A robot's upper arm has a metal core whose outer side needs a cover, and a loose line has to be led along it. Origin: on the shoulder axis (y), in the arm's middle plane; z runs along the arm.

- Core: a plate from y = 33, with screw heads and wires up to y = 61. Its end has a 32 mm radius round the shoulder axis, and its sides close in to 62 mm apart at z = 70 and run on so to the roll joint. Two 8 mm sockets at x ±17, z 57, floors at y = 46; 2.9 mm tapping screws reach 6 mm past them.
- Shoulder: its skin lies at y = 32.5 and turns ±120° against this part.
- Far half: meets this one at y = 28 below z = 84, and at y = 0 above z = 93. Between them the parting slants to y = 19 at z = 93, and steps to y = 0 there.
- Roll joint: a 74 mm ring round z, from z = 97. The elbow's skin, 79 mm across, turns from z = 137.5.
- Line: a 6 mm hose beside a 1.4 mm cable. It slides both ways along z and mustn't jump out.
- No load but the line's pull. Make 20 a year.

I print this in PA12 with a 2 mm wall: the form runs from a wide rounded housing into a 79 mm tube, and at 20 a year no mould pays.

The outer face is at y = 65, so its inside clears the screw heads and wires by 2 mm. The floor toward the shoulder lies at y = 33.5, 1 mm from the turning skin. I leave it open where the core's plate lies, with 0.5 mm round the edge, and let the plate close it. Over the roll joint the inside is 75 mm across, 0.5 mm clear of the ring all round. The cover ends at z = 137, a 0.5 mm seam from the elbow.

Two 7 mm bosses stand in the core's sockets, with pilot holes 8 mm deep. For the line I grow a closed eye on the outside at z = 85. Its 9 mm bore passes the 7.4 mm pair freely, and its edges are rounded 0.8 mm so that the hose isn't scraped.

The part in build123d (millimetres):

```python
"""Upper arm cover."""

import math
from functools import cache
from types import SimpleNamespace as Sizes
from build123d import *

A3_FACE = 177
A2_FACE = 33
WALL, SEAM = 2, 0.5  # printed shells; the gap on each side of a turning seam
FAR = 200  # beyond every shell
UPPER_R = 39.5
A3_SEAM = 137
CAPSULE_END = 72
UPPER_ARM_ROWS = [
    (0, 0, 0, 45.5, A2_FACE + SEAM, 40, 65, 4, 3.6),
    (0, 52, 0, 45.5, A2_FACE + SEAM, 40, 65, 4, 3.6),
    (0, 68, 0, 45.5, 32, 39, 65, 3, 3.6),
    (0, 90, 0, 45.5, 2, 30, 63, 2, 3.3),
    (0, 110, 0, 45, -18, 22, 58, 2, 3),
    (0, 124, 0, 42, -18, 15, 49, 2, 2.4),
    (0, 132, 0, 35, -15, 10, 39, 2, 2.2),
    (0, 136, 0, 27, -10, 8, 29, 2, 2)]
PIN_D = 7
PILOT_D = 2.3
EYE_BORE = 9
EYE_D = 12.6
EYE_LONG = 6
EYES = {"upper arm": ((0, 69.5, 85), (0, 0, 1)), "elbow": ((-2, 35.5, 212), (0, 0, 1)), "forearm root": ((33, 64.5, -40), (1, 0, -1))}
INNER_RING = 10
FRONT_WALL = 10
WINDING = 3
FLANGE_THICK = 4
FLANGE_SPIGOT = 2
BRAKE_THICK = 12
BRAKE_PCD = 32
PILLAR_LONG = 20


def joint_size(**sizes):
    j = Sizes(**sizes)
    j.motor_front = j.gear_rear + FRONT_WALL
    j.rear = j.motor_front + WINDING + j.stack + WINDING + FLANGE_SPIGOT
    j.brake_back = j.rear + FLANGE_THICK + BRAKE_THICK
    j.board = j.rear + FLANGE_THICK + PILLAR_LONG
    j.body_d, j.rim_d, j.link_pcd, j.plug_r = j.od + 5, j.od + 12, j.od + 6.5, j.brake / 2 + 3.5
    j.head_seat = j.gear_rear + 6.5 - j.ring_screw
    j.flex_seat = INNER_RING + j.boss_thick
    j.ring_holes = bolt_circle(j.ring_pcd, j.ring_count, 180 / j.ring_count)
    j.link_holes = bolt_circle(j.link_pcd, j.link_count, 180 / j.link_count)
    j.out_holes, j.dowel = bolt_circle(j.out_pcd, 6, 30), (-j.dowel_r, 0)
    j.flex_holes, j.clock_pin = bolt_circle(j.flex_pcd, j.flex_count), polar(j.link_pcd / 2, j.clock)
    j.pillars, j.brake_holes = bolt_circle(j.od - 7, 3, 60), bolt_circle(BRAKE_PCD, 3, 60)
    return j


def polar(r, angle):
    return r * math.cos(math.radians(angle)), r * math.sin(math.radians(angle))


def bolt_circle(pcd, count, first=0, centre=(0, 0)):
    return [(centre[0] + x, centre[1] + y) for x, y in (polar(pcd / 2, first + 360 * k / count) for k in range(count))]


LARGE = joint_size(name="Large", gear=20, od=72, hub=50, cup=51, gear_front=26.5, gear_rear=34, ring_screw=35, ring_count=12, link_count=8, clock=0,
                   gear_d=70, ring_pcd=62, boss=32, boss_thick=3, cup_bore=16, clamp=34, clamp_round=1.4,
                   out_screw=5, out_pcd=39, dowel_r=19.5, flex_screw=5, flex_count=8, flex_pcd=24, stator=60, rotor=36, stack=16, brake=56,
                   watts=150, amps=7, holds=1.3, rated=50, peak=107, speed=90, grams=(305, 135, 120, 30, 100, 250, 95, 175))
MEDIUM = joint_size(name="Medium", gear=17, od=62, hub=42, cup=43, gear_front=25.5, gear_rear=32, ring_screw=35, ring_count=12, link_count=6, clock=60,
                    gear_d=60, ring_pcd=54, boss=27.2, boss_thick=3, cup_bore=10, clamp=29, clamp_round=1.2,
                    out_screw=4, out_pcd=33, dowel_r=16.5, flex_screw=5, flex_count=6, flex_pcd=19, stator=50, rotor=30, stack=12, brake=48,
                    watts=100, amps=5, holds=0.62, rated=30, peak=70, speed=120, grams=(240, 95, 80, 23, 55, 140, 45, 130))
MEDIUM.rim_holes, LARGE.rim_holes = MEDIUM.link_holes, LARGE.link_holes
CORE_CORNER = 4.5


def core_size(plate, inner=(), outer=(), window=(), groove=(), sunk=0, **sizes):
    near, far = sorted(plate, key=abs)
    return Sizes(plate=plate, inner=inner or ((0, near),), outer=outer or ((0, far),), window=window, groove=groove, sunk=sunk, **sizes)


UPPER_ARM_CORE = core_size(plate=(A2_FACE, A2_FACE + 22), slab=(A3_FACE - MEDIUM.rear - 18, A3_FACE - MEDIUM.rear), half=31, hub=32, outer=((78, 55), (113, 45)),
                           screws=((-17, 57), (17, 57)), seat=46, window=((0, 79), (0, 87)))


def side_plane(y):
    """The plane at y, drawn in (x, z); it faces -y."""
    return Plane.XZ.offset(-y)


def rod(d, start, end):
    start, end = Vector(start), Vector(end)
    return Solid.make_cylinder(d / 2, (end - start).length, Plane(start, z_dir=end - start))


def rounded(points):
    """A face from corners (x, y) or (x, y, radius)."""
    with BuildSketch(mode=Mode.PRIVATE) as sketch:
        with BuildLine():
            Polyline([p[:2] for p in points], close=True)
        make_face()
        for x, y, radius in (p for p in points if len(p) == 3):
            fillet(sketch.vertices().sort_by_distance((x, y, 0))[0], radius)
    face = sketch.face()
    return face if face.normal_at().Z > 0 else -face


def spun(profile):
    """A half section (radius, z), turned about z."""
    return Solid.revolve(Plane.XZ * rounded(profile), 360, Axis.Z)


def belt(circles):
    """The face inside a belt that runs anticlockwise round circles (x, y, radius); a negative radius is hollow, 0 a corner."""
    runs = []
    for a, b in zip(circles, [*circles[1:], circles[0]]):
        way = math.atan2(b[1] - a[1], b[0] - a[0]) - math.asin(max(-1, min(1, (b[2] - a[2]) / math.dist(a[:2], b[:2]))))
        runs.append([Vector(c[0] + c[2] * math.sin(way), c[1] - c[2] * math.cos(way)) for c in (a, b)] + [Vector(math.cos(way), math.sin(way))])
    edges = []
    for (_, arrive, heading), (leave, end, _) in zip([runs[-1], *runs], runs):
        if (leave - arrive).length > 1e-4:
            edges.append(Edge.make_tangent_arc(arrive, heading, leave))
        if (end - leave).length > 1e-4:
            edges.append(Edge.make_line(leave, end))
    return Face(Wire(edges))


def disc(d, x=0, y=0):
    return Face(Wire.make_circle(d / 2, Plane((x, y, 0))))


def cut(plane, faces, depth):
    """Sinks faces, drawn on the plane, into the part; a negative depth goes along the plane's normal."""
    extrude([plane * face for face in faces], depth, dir=-plane.z_dir, mode=Mode.SUBTRACT)


def drill(plane, points, d, depth):
    cut(plane, [disc(d, *p) for p in points], depth)


def half_section(row, side):
    """One flank of a skin's section, from its far side to its near side."""
    x, z, heading, half, far, mid, near, n_far, n_near = row
    across = Vector(math.cos(math.radians(heading)), 0, -math.sin(math.radians(heading))) * side
    points = []
    for k in range(17):
        c, s = polar(1, -90 + 180 * k / 16)
        n, deep = (n_far, mid - far) if s < 0 else (n_near, near - mid)
        full = (abs(c) ** n + abs(s) ** n) ** (-1 / n)
        points.append(Vector(x, mid + deep * full * s, z) + across * half * full * c)
    way = across * half * math.pi / 16
    return Edge.make_spline(points, [way, -way], parameters=list(range(17)), scale=False)


def even(rows, count=26):
    """Rows at even steps, on curves that pass through the given ones and never overshoot them."""
    steps = [math.hypot(math.dist(a[:2], b[:2]), max(abs(b[i] - a[i]) for i in (3, 4, 6)) / 2) for a, b in zip(rows, rows[1:])]
    rates = [[(v - u) / h for u, v in zip(a, b)] for a, b, h in zip(rows, rows[1:], steps)]
    slopes = [rates[0], *([2 * p * q / (p + q) if p * q > 0 else 0 for p, q in zip(a, b)] for a, b in zip(rates, rates[1:])), rates[-1]]
    out = []
    for i in range(count):
        s, k = i * sum(steps) / (count - 1), 0
        while k < len(steps) - 1 and s > steps[k]:
            s, k = s - steps[k], k + 1
        t, h = s / steps[k], steps[k]
        out.append([(1 + 2 * t) * (1 - t) ** 2 * a + t * (1 - t) ** 2 * h * p + t * t * (3 - 2 * t) * b + t * t * (t - 1) * h * q
                    for a, b, p, q in zip(rows[k], rows[k + 1], slopes[k], slopes[k + 1])])
    return out


def sculpt(rows, wall=0, barrel=None):
    """A smooth solid through the rows, or the room inside its wall. barrel: the row (0 or -1) that is turned round y to close that end."""
    outer, laid = even(rows), []
    for k, row in enumerate(outer):
        a, b = outer[max(k - 1, 0)], outer[min(k + 1, len(outer) - 1)]
        thick = [wall * min(math.hypot(1, (b[i] - a[i]) / math.dist(a[:2], b[:2])), 2.6) for i in (3, 4, 6)]
        laid.append([*row[:3], row[3] - thick[0], row[4] + thick[1], row[5], row[6] - thick[2], *row[7:]])
    loft = Solid.make_loft([Wire([half_section(row, 1), half_section(row, -1)]) for row in laid])
    if barrel is None:
        return loft
    pivot = Vector(laid[barrel][0], 0, laid[barrel][1])
    lid = min(loft.faces().filter_by(GeomType.PLANE), key=lambda f: f.distance_to(pivot))
    dome = Face.revolve(half_section(laid[barrel], 1 if barrel == 0 else -1), 180, Axis(pivot, (0, 1, 0)))
    return Solid(Shell([*(f for f in loft.faces() if not f.is_same(lid)), dome])).fix()


@cache
def upper_arm_skin(wall=0):
    r, end = UPPER_R - wall, CAPSULE_END + wall
    return sculpt(UPPER_ARM_ROWS, wall, 0) + spun([(0, end), (r, end, 14 - wall), (r, A3_SEAM + wall), (0, A3_SEAM + wall)])


def ring_outline(x, r, half, back):
    """A ring about (x, 0) that a neck joins to the plate."""
    wide = half + CORE_CORNER
    y = math.sqrt((r + CORE_CORNER) ** 2 - wide ** 2)
    return belt([(x, 0, r), (x + wide, y, -CORE_CORNER), (x + half, back, 0), (x - half, back, 0), (x - wide, y, -CORE_CORNER)])


def upper_arm_core_outlines():
    c = UPPER_ARM_CORE
    plate = belt([(0, 0, c.hub), (c.half + 40, 70, -40), (c.half, c.slab[1], 0), (-c.half, c.slab[1], 0), (-c.half - 40, 70, -40)])
    return plate, ring_outline(0, MEDIUM.rim_d / 2, c.half, c.plate[1])


def far_side(*line):
    """All on the far side of a parting line of (y, z), with z rising."""
    return Solid.extrude(Plane.YZ.offset(-FAR) * rounded([(-FAR, -2 * FAR), (line[0][0], -2 * FAR), *line, (line[-1][0], 2 * FAR), (-FAR, 2 * FAR)]), (2 * FAR, 0, 0))


def posts(points, d, y0, y1):
    return [rod(d, (x, y0, z), (x, y1, z)) for x, z in points]


def half_shell(skin, parting, near, bosses=()):
    add(skin())
    add(skin(WALL).cut(*bosses) if bosses else skin(WALL), mode=Mode.SUBTRACT)
    add(parting, mode=Mode.SUBTRACT if near else Mode.INTERSECT)


def eye_plane(link):
    at, along = EYES[link]
    return Plane(at, x_dir=(0, 1, 0), z_dir=along)


def hose_eye(link):
    """Closed, with round edges: the line slides through it either way as the joints turn, and can't pull out."""
    bore, outside, half = EYE_BORE / 2, EYE_D / 2, EYE_LONG / 2
    extrude(eye_plane(link) * (belt([(0, 0, outside - 0.3), (-7, 4.5, 0), (-7, -4.5, 0)]) - disc(EYE_BORE + 1)), half - 1, both=True)
    add(eye_plane(link) * spun([(r, z, 0.8) for r, z in ((bore, -half), (outside, -half), (outside, half), (bore, half))]))


def floor_opening(c, plate):
    """The core's plate closes the floor of a side cover."""
    cut(side_plane(c.plate[0] - 20), [Face(plate.outer_wire().offset_2d(SEAM))], 20 + 8)


UPPER_ARM_PARTING = far_side((28, 84), (19, 93), (0, 93))

c = UPPER_ARM_CORE
with BuildPart() as cover:
    half_shell(upper_arm_skin, UPPER_ARM_PARTING, True, posts(c.screws, PIN_D, c.seat, FAR))
    floor_opening(c, upper_arm_core_outlines()[0])
    drill(side_plane(c.seat), c.screws, PILOT_D, 8)
    hose_eye("upper arm")

result = cover.part
```
